- Joins a robot's last joint to its hollow tool flange and closes that flange.
- Datum: the joint's seam. Depths run toward the tool, angles anticlockwise seen from the joint.
- Joint side: a torque sensor with a 71.85 mm pilot seats 3 mm deep, held by eight M4 screws on a 58 mm circle from 27.5° and a 3 mm dowel at radius 29 mm, 230°. A 46 mm round board hangs from it.
- A housing turns beyond the seam, from 0.4 mm.
- Tool side: the tool flange is 92 mm across with a 70 mm bore. Its face is 5.5 mm deep and 87 mm across, inside a 92 mm light ring that starts 5.7 mm deep, with an open O-ring groove at the bore's edge. Eight M3 screws come through it on a 79 mm circle from 22.5°, and a 3 mm dowel at 90°.
- Load: 72 N m at peak. IP54.
- 500 a year.

The joint's screws come from one side and the tool's from the other, on two circles. A stepped ring holds both sets of threads, turned from hollow 6061-T6 bar.

The middle is 8 mm thick, two diameters of thread for the M4 screws. It reaches down as a 69.97 mm spigot that centres the tool flange and closes the O-ring's groove from inside. The 50 mm bore clears the hanging board by 2 mm all round.

The outer rim is 92 mm, flush with the tool flange, and 5.1 mm thick, which stops it 0.4 mm short of the seam. A recess of 72 mm, 2.6 mm deep, centres the sensor. Between recess and rim the metal is 2.5 mm at its thinnest.

Eight M3 at about 2.3 kN each hold 8 × 2,300 × 0.12 × 0.0395 = 87 N m by friction, above the 72 N m peak. The dowel sets the angle.

The O-ring seals the tool side only. On the joint side, water in the seam would creep under a sensor on bare metal and down the M4 threads into the tool flange, and miss IP54. So the recess's floor gets a thin film of flange sealant before the sensor goes on, unbroken all round between the M4 screws and the recess's wall, where 36 − 29 − 2 = 5 mm of floor is free. The screws squeeze it until metal meets metal. It is renewed whenever the sensor comes off.

The part in build123d (millimetres):

```python
"""Output flange. z is 0 at the joint's seam and runs toward the joint, so depths toward the tool are negative."""

import math
from collections import namedtuple
from types import SimpleNamespace as Sizes
from build123d import *

GAP = 0.4  # each side of a joint's seam
FIT = 0.03  # off a turned pilot's diameter
PRESS = 0.01  # interference of a ball bearing's seats
LEAD = 0.5  # lead-in chamfer
RECESS = 3  # a torque sensor's underside, below the seam
METRIC = {2: (0.4, 2.4, 3.8, 4.4, 1.5), 2.5: (0.45, 2.9, 4.5, 5, 2), 3: (0.5, 3.4, 5.5, 6, 2.5), 4: (0.7, 4.5, 7, 7.5, 3),
          5: (0.8, 5.5, 8.5, 9.5, 4), 6: (1, 6.6, 10, 11, 5), 8: (1.25, 9, 13, 15, 6)}


def joint_size(rear, **given):
    """A joint's sizes, with the heights of its stack."""
    j = Sizes(**vars(rear), **given)
    j.rated, j.peak = (round(nm * j.ratio * EFFICIENCY) for nm in (j.motor_nm, j.motor_peak))
    j.sleeve_d, j.dowel_sunk = j.tube_bore - SLEEVE_PLAY, j.gear_dowel[1] - j.ring_t - 4
    j.web_z = j.main_z + j.main_w
    j.step_z = j.web_z - j.rim_m + 0.5
    j.tube_z = j.web_z - TUBE_SEAT
    j.ring_z = j.web_z + j.web_t
    j.case_z = j.ring_z + j.ring_t
    j.cup_top, j.cam_top = j.case_z - 0.5, j.case_z - 1.5
    j.track_z = j.web_z + PILOT_L
    j.cam_z = j.track_z + j.track_l - TRACK_LEAD - j.shaft_seal_w
    j.front_z = j.web_z + j.gear_l
    j.flange_top = j.front_z + CASE_FLANGE
    j.floor_top = j.front_z + j.ball_w + SHOULDER_T
    j.stator_z = j.floor_top - 1
    j.seat_z = j.stator_z + j.stator_l + 1
    j.case_top = j.seat_z + SEAT_SPIGOT
    j.brake_z = j.case_top + PILOT_L
    j.rear_z = j.brake_z - SEAT_FLOOR - SPRING_ROOM - j.ball_w
    j.brake_top = j.brake_z + j.brake_h
    j.code_z = j.brake_top + CODE_T + 2 * READ_GAP
    j.carrier_z = j.brake_top + CARRIER_POST
    j.carrier_top = j.carrier_z + CARRIER_T
    j.board_z = j.carrier_top + BOARD_POST
    j.case_d, j.seat_d, j.skirt_bore = j.stator_d + 6, j.stator_d + 1, j.brake_d + 1
    j.seal_d, j.journal_d = j.land_d + 8, j.shaft_d + PRESS / 2
    return j


EFFICIENCY = 0.8  # of a strain wave gear
SEAT_SPIGOT = 6
SEAT_FLOOR = 2.5
PILOT_L = 3
CASE_FLANGE = 4
TUBE_SEAT = 10
SHOULDER_T = 2.5
TRACK_LEAD = 1.5
SPRING_ROOM = 1.5
SLEEVE_PLAY = 0.3
CARRIER_POST = 10
BOARD_POST = 5
CARRIER_T = 5
CODE_T = 2.5
READ_GAP = 0.5
ANCHOR_ANGLE = -40
WIDE = Sizes(kind="large", ball="6805", shaft_d=25, ball_d=37, ball_w=7, race_d=28.8, rotor_bore=30, tube_d=20, tube_bore=17, code_d=39, spring_t=0.5,
             abut_d=34, retainer_pcd=46, track_d=25, track_l=30, shaft_seal_d=32, shaft_seal_w=4, steady="6704", steady_d=27, brake_d=72, post_pcd=64,
             board_d=100, board_pcd=64, socket_r=43, plug_r=34, pad=(14, 36), pad_at=(21, -3), leg_pitch=12.6, sway=3.5, waves=3)
SLIM = Sizes(kind="small", ball="6803", shaft_d=17, ball_d=26, ball_w=5, race_d=19.9, rotor_bore=20, tube_d=12, tube_bore=10.5, code_d=28, spring_t=0.3,
             abut_d=23, retainer_pcd=35, track_d=15, track_l=16, shaft_seal_d=21, shaft_seal_w=3, steady="6701", steady_d=18, brake_d=49, post_pcd=41,
             board_d=78, board_pcd=45, socket_r=33, plug_r=26, pad=(10, 26), pad_at=(15, -3), leg_pitch=9.2, sway=1.7, waves=4)
LARGE = joint_size(WIDE, name="Shoulder", gear=40, ratio=160, speed=100, motor_nm=2.8, motor_peak=4.5, nm_per_amp=0.16, motor_lead_d=5, brake_nm=4, brake_h=19,
                   sensor_d=112, land_d=136, main_z=10, rim_d=108, rim_bore=85, rim_pcd=97, rim_m=6, rim_n=12, hub_d=65, hub_pcd=50, hub_m=8, hub_n=10, spoke_w=8,
                   dowel_d=5, dowel_l=24, main_d=140, main_w=20, roller_pcd=114, main_pcd=130, main_m=5, pilot_d=108, gear_dowel=(4, 28),
                   ring_d=135, ring_pcd=120, ring_m=6, web_t=34, ring_t=17, gear_l=53, cup_d=102, cup_bore=32, cup_floor=7, cam_w=16,
                   stator_d=100, stator_l=32, rotor_d=67, winding_w=16)
MEDIUM = joint_size(WIDE, name="Elbow", gear=32, ratio=120, speed=150, motor_nm=1.45, motor_peak=2.25, nm_per_amp=0.14, motor_lead_d=4, brake_nm=2, brake_h=13,
                    sensor_d=92, land_d=110, main_z=9, rim_d=88, rim_bore=68, rim_pcd=78, rim_m=5, rim_n=12, hub_d=50, hub_pcd=38, hub_m=6, hub_n=10, spoke_w=6,
                    dowel_d=4, dowel_l=20, main_d=114, main_w=15, roller_pcd=94, main_pcd=106, main_m=4, pilot_d=88, gear_dowel=(4, 28),
                    ring_d=110, ring_pcd=100, ring_m=4, web_t=28, ring_t=14, gear_l=44, cup_d=82, cup_bore=26, cup_floor=5, cam_w=13,
                    stator_d=84, stator_l=22, rotor_d=56, winding_w=12)
SMALL = joint_size(SLIM, name="Wrist", gear=20, ratio=100, speed=225, motor_nm=0.5, motor_peak=0.9, nm_per_amp=0.11, motor_lead_d=3, brake_nm=0.6, brake_h=13,
                   sensor_d=72, land_d=80, main_z=8, rim_d=65, rim_bore=50, rim_pcd=58, rim_m=4, rim_n=8, hub_d=35, hub_pcd=25, hub_m=5, hub_n=8, spoke_w=4,
                   dowel_d=3, dowel_l=18, main_d=86, main_w=12, roller_pcd=69, main_pcd=80, main_m=3, pilot_d=66, gear_dowel=(3, 18),
                   ring_d=80, ring_pcd=73, ring_m=3, web_t=21.5, ring_t=7.5, gear_l=33.5, cup_d=50, cup_bore=16, cup_floor=4, cam_w=8,
                   stator_d=50, stator_l=22, rotor_d=32, winding_w=8)
SHOULDER_CAP = ((0, 77, 77, 1), (4, 76.9, 76.9, 1), (11, 76.1, 75.6, 0.95), (24, 73, 71, 0.8), (40, 66, 62.5, 0.5), (54, 57.5, 53, 0.22), (60, 53, 50.5, 0.12), (67, 46, 45.5, 0.03), (71, 37, 37, 0))
ELBOW_CAP = ((0, 66, 66, 1), (4, 65.9, 65.9, 1), (10, 65.2, 64.7, 0.95), (21, 62.5, 60.5, 0.8), (35, 57, 53, 0.5), (46, 50, 44.5, 0.22), (51, 46, 42.5, 0.12), (57, 40, 39, 0.03), (61, 32, 32, 0))
WRIST_CAP = ((0, 52.5, 52.5, 1), (4, 52.4, 52.4, 1), (9, 52, 51.6, 0.95), (19, 50, 48.5, 0.8), (30, 46.5, 44, 0.5), (39, 42.5, 39.5, 0.22), (44, 40, 38.5, 0.12), (51, 36.5, 36, 0.03), (54, 31, 31, 0))
KEYPAD_CAP = ((0, 52.5, 52.5, 1), (5, 52.4, 52.4, 1), (13, 52, 51.6, 0.95), (28, 50, 48.5, 0.8), (46, 46, 43.5, 0.5), (60, 42, 36, 0.22), (66, 39, 32.5, 0.12), (74, 33, 29.5, 0.03), (78, 25, 24, 0))
HOUSING = {
    1: Sizes(joint=LARGE, r=77, neck=75, belly=60, branch=95.5, reach=104, seam=148, cap=SHOULDER_CAP,
             rows=((22, 72, 66, 2.5), (27, 76, 72, 2.5), (60, 76, 74, 2.2), (104, 75, 75, 2))),
    2: Sizes(joint=LARGE, r=77, neck=75, belly=90, branch=94, reach=102, seam=146, cap=SHOULDER_CAP,
             rows=((28, 71, 68, 3), (34, 76, 73, 3), (70, 75, 73, 2.4), (110, 70.5, 70.5, 2), (118, 68.5, 68.5, 2), (134, 56, 56, 2), (139, 50, 50, 2))),
    3: Sizes(joint=MEDIUM, r=66, neck=64, belly=60, branch=80, reach=82, seam=120, cap=ELBOW_CAP,
             rows=((21, 62, 61, 3), (27, 68, 66, 3), (60, 68, 66, 2.4), (90, 64, 64, 2), (97, 63, 63, 2), (109, 55, 55, 2), (113, 50, 50, 2))),
    4: Sizes(joint=SMALL, r=52.5, neck=50, belly=50, branch=73, reach=82, seam=110, cap=WRIST_CAP,
             rows=((10, 50, 34, 2.8), (14, 54, 38, 2.8), (30, 56, 46, 2.5), (52, 59.5, 56.5, 2.2), (68, 62.5, 62, 2), (82, 64, 64, 2))),
    5: Sizes(joint=SMALL, r=52.5, neck=50, belly=50, branch=72, reach=66, seam=112, cap=WRIST_CAP,
             rows=((18, 48, 44, 2.8), (22, 51.5, 48, 2.8), (45, 50.5, 50, 2.3), (66, 47, 47, 2))),
    6: Sizes(joint=SMALL, r=52.5, neck=46, belly=44, branch=60, reach=76, seam=92, cap=KEYPAD_CAP,
             rows=((18, 48, 38, 2.7), (22, 51.5, 43, 2.7), (48, 51, 49, 2.2), (76, 50, 50, 2)))}
TOOL_D = 2 * HOUSING[6].neck
LIGHT_TOP = -5.5
TOOL_BORE = 70
TOOL_SCREW_PCD = 79
Holes = namedtuple("Holes", "places d depth kind through head above fine", defaults=("drill", True, None, 0, None))


def polar(r, angle, z=0):
    return (r * math.cos(math.radians(angle)), r * math.sin(math.radians(angle)), z)


def circle_of(pcd, count, z=0, start=None):
    """Places on a bolt circle, astride the x axis unless a start angle is given."""
    start = 180 / count if start is None else start
    return [Pos(polar(pcd / 2, start + k * 360 / count, z)) for k in range(count)]


def on(frame, places):
    return [frame * p for p in places]


def chamfered(points):
    """A closed outline (r, z) in which a third number breaks that corner."""
    out = []
    for before, (r, z, *size), after in zip(points[-1:] + points[:-1], points, points[1:] + points[:1]):
        for other in (before, after) if size else ():
            share = size[0] / math.dist((r, z), other[:2])
            out.append((r + (other[0] - r) * share, z + (other[1] - z) * share))
        out += [] if size else [(r, z)]
    return out


def profile(points):
    """The half section of a round piece."""
    with BuildSketch(Plane.XZ) as half:
        with BuildLine():
            Polyline(chamfered(points), close=True)
        make_face()
    return half.sketch


def drill(*patterns):
    """Cuts hole patterns into the piece being built. A blind thread is drilled three pitches deeper."""
    for h in patterns:
        r, top = h.d / 2, h.above + 0.2
        mouth = [(r, top)]
        if h.head:
            wide, deep = h.head[0] / 2, h.head[1]
            cone = [(wide, top), (wide, 0)] if h.above > h.d else [(wide + top, top)]
            mouth = [*cone, (r, r - wide)] if deep is None else [(wide, top), (wide, -deep), (r, -deep)]
        end = [(r, -h.depth), (0, -h.depth)]
        if h.kind == "tap" and not h.through:
            pitch = METRIC[h.d][0]
            end = [(r, -h.depth), (r - pitch / 2, -h.depth), (r - pitch / 2, -h.depth - 3 * pitch), (0, -h.depth - 3 * pitch - 0.6 * (r - pitch / 2))]
        cutter = Solid.revolve(Face(Wire.make_polygon([(x, 0, z) for x, z in [(0, top), *mouth, *end]])), 360, Axis.Z)
        add([place * cutter for place in h.places], mode=Mode.SUBTRACT)


def rim_places(j, z):
    return circle_of(j.rim_pcd, j.rim_n, z)


TOOL_DOWEL = Pos(0, TOOL_SCREW_PCD / 2, LIGHT_TOP)


def dowel_place(j):
    return Pos(0, j.rim_pcd / 2, -RECESS)


def seat_depth(j):
    """From the seam to the back of the flange that carries a torque sensor."""
    return RECESS + 2 * j.rim_m


def clocked(seat, turn=0):
    """A torque sensor's frame on its seat, turned about the axis by ANCHOR_ANGLE and turn."""
    return seat * Rot(0, 0, ANCHOR_ANGLE + turn)


def seat_holes(j, frame):
    return [Holes(on(frame, rim_places(j, -RECESS)), j.rim_m, 2 * j.rim_m + 0.5, "tap"), Holes([frame * dowel_place(j)], j.dowel_d, 2 * j.rim_m + 0.5, "ream")]


def output_flange_profile():
    """The recess's floor takes a film of flange sealant under the torque sensor, all round outside the M4 screws."""
    j, spigot = SMALL, (TOOL_BORE - FIT) / 2
    return [(j.rim_bore / 2, -seat_depth(j), LEAD), (spigot, -seat_depth(j), LEAD), (spigot, LIGHT_TOP), (TOOL_D / 2, LIGHT_TOP), (TOOL_D / 2, -GAP, 0.3),
            (j.sensor_d / 2, -GAP, 0.3), (j.sensor_d / 2, -RECESS), (j.rim_bore / 2, -RECESS)]


FLANGE_SEAT = clocked(Pos(), 180)


def output_flange_holes():
    return [*seat_holes(SMALL, FLANGE_SEAT), Holes(circle_of(TOOL_SCREW_PCD, 8, -GAP), 3, -GAP - LIGHT_TOP, "tap"),
            Holes([TOOL_DOWEL * Pos(0, 0, -GAP - LIGHT_TOP)], 3, -GAP - LIGHT_TOP, "ream")]


with BuildPart() as flange:
    revolve(profile(output_flange_profile()), Axis.Z)
    drill(*output_flange_holes())

result = flange.part
```
